We need the panel of a drone's body that carries the emergency stop and the arming key. It closes the gap between two battery bays and joins the upper and lower decks, which are 274.5 mm apart.

Its outer face lies 403 mm from the body's axis. Both decks take M5 screws from outside, 17 mm behind that face and 60 mm either side of the panel's middle. The battery trays close in at an angle: they leave 206 mm of width at the face but only 174 mm at 28 mm behind it.

Both switches have 22 mm threaded bodies. The stop's head is 40 mm across and gets hit by gloved hands, say with 150 N. Electronics behind the panel need air. It works in rain and snow. One per aircraft, 12 a year.

A channel closes the gap and gives each deck a flange to screw to: 2 mm 5052, laser cut, with two 28 mm flanges bent on the brake, then tumbled, welded to the hood over its air slots, and painted. The flanges are 172 mm wide, which leaves 1 mm to each battery tray at their inner edges. At the face, though, that width would leave 17 mm open on each side over the whole height, and let in rain and snow. So the web is 200 mm wide between the bends, which leaves 3 mm a side. Its wider sides stop 6 mm short of each deck, clear of the bends. Driven rain would still find these gaps, so a strip of soft rubber, 20 × 2 mm, is glued behind each side of the web, from deck to deck. It covers the corners beside the bends and reaches 6 mm past the web, where it bears on the tray and its battery.

The flanges have 6.4 mm holes for M5 clinch nuts, because nobody can reach behind a closed body with a spanner. Two more such holes in the lower flange take nothing here.

The stop sits 205 mm above the lower deck and the key 65 mm below it, so a glove has room between them. Pushed with 150 N, the panel bends at the stop's 22.3 mm hole with 7.8 Nm. That is 66 MPa across the 200 mm web; a 1 mm sheet would see over 260 MPa, and yield.

Three slots of 110 × 8 mm near the bottom let air through, well below the switches. As plain openings they would let driven rain and snow reach the electronics too. So a hood of the same sheet, 130 mm wide and 23 mm deep, is welded over them, open only at its bottom. Its mouth lies 20 mm below the lowest slot, so rain that drives straight at the panel would have to rise at over 40° to get in, and rain that blows along it at over 9°. The mouth's 126 × 21 mm are no less than the slots' 2600 mm² together, so the hood doesn't choke them.

CAD program (CadQuery, mm):

```python
"""Switch panel, as it sits in the body: x runs outward from the body's axis, z runs up, and the lower deck's top is at z = -355."""

import cadquery as cq

CLINCH_HOLE = 6.4
HUB_BOTTOM = -78
MIDDLE_T = 2.5
BELLY = -355
PANEL_FACE, PANEL_W, PANEL_T, PANEL_FLANGE = 403, 172, 2, 28
WEB_W, WEB_SHORT = 200, 6  # the web's wider sides stop so far from each deck, clear of the bends; a rubber strip behind each closes the rest
HOOD_W, HOOD_D, HOOD_TOP, HOOD_MOUTH = 130, 23, -260, -334  # over the air slots, open only below
PANEL_SCREWS = [(386, -60), (386, 60)]
LEG_SCREWS = [(x, y) for x in (355, 386) for y in (-20, 20)]
STOP_AT = (0, -150)
KEY_AT = (0, -215)
BUTTON_HOLE = 22.3
PANEL_TOP = HUB_BOTTOM - MIDDLE_T


def channel(path, thickness, width, workplane, bends):
    """A strip bent to a U that opens towards -x: path is its outer face in the workplane, and every bend has an inner radius of one thickness."""
    (x0, low), (x1, _), (_, high), _ = path
    inner = [
        (x0, high - thickness),
        (x1 - thickness, high - thickness),
        (x1 - thickness, low + thickness),
        (x0, low + thickness),
    ]
    return (
        workplane.polyline(path + inner).close()
        .extrude(width / 2, both=True)
        .edges(f"{bends} and >>X[-2]").fillet(thickness)
        .edges(f"{bends} and >X").fillet(2 * thickness)
    )


PANEL_SECTION = [(PANEL_FACE - PANEL_FLANGE, BELLY), (PANEL_FACE, BELLY), (PANEL_FACE, PANEL_TOP), (PANEL_FACE - PANEL_FLANGE, PANEL_TOP)]
holes = (STOP_AT, KEY_AT)
vents = (-270, -290, -310)
HOOD_SECTION = [(PANEL_FACE, -HOOD_W / 2), (PANEL_FACE + HOOD_D, -HOOD_W / 2), (PANEL_FACE + HOOD_D, HOOD_W / 2), (PANEL_FACE, HOOD_W / 2)]

panel = channel(PANEL_SECTION, PANEL_T, PANEL_W, cq.Workplane("XZ"), "|Y")
web = (
    cq.Workplane("YZ", origin=(PANEL_FACE, 0, (BELLY + PANEL_TOP) / 2))
    .rect(WEB_W, PANEL_TOP - BELLY - 2 * WEB_SHORT)
    .extrude(-PANEL_T)
)
# the hood's front and sides
hood = channel(
    HOOD_SECTION,
    PANEL_T,
    HOOD_TOP - HOOD_MOUTH,
    cq.Workplane("XY", origin=(0, 0, (HOOD_TOP + HOOD_MOUTH) / 2)),
    "|Z",
)
# the hood's lid
lid = (
    cq.Workplane("YZ", origin=(PANEL_FACE, 0, HOOD_TOP + PANEL_T / 2))
    .rect(HOOD_W, PANEL_T)
    .extrude(HOOD_D)
)

face = cq.Workplane("YZ", origin=(PANEL_FACE, 0, 0))
slots = face.pushPoints([(0, z) for z in vents]).slot2D(110, 8).extrude(-PANEL_T)
buttons = face.pushPoints(holes).circle(BUTTON_HOLE / 2).extrude(-PANEL_T)

lower_screws = (
    cq.Workplane("XY", origin=(0, 0, BELLY))
    .pushPoints(PANEL_SCREWS + LEG_SCREWS[2:])
    .circle(CLINCH_HOLE / 2)
    .extrude(PANEL_T)
)
upper_screws = (
    cq.Workplane("XY", origin=(0, 0, PANEL_TOP))
    .pushPoints(PANEL_SCREWS)
    .circle(CLINCH_HOLE / 2)
    .extrude(-PANEL_T)
)

result = (
    panel.union(web)
    .union(hood)
    .union(lid)
    .cut(slots)
    .cut(buttons)
    .cut(lower_screws)
    .cut(upper_screws)
)
```
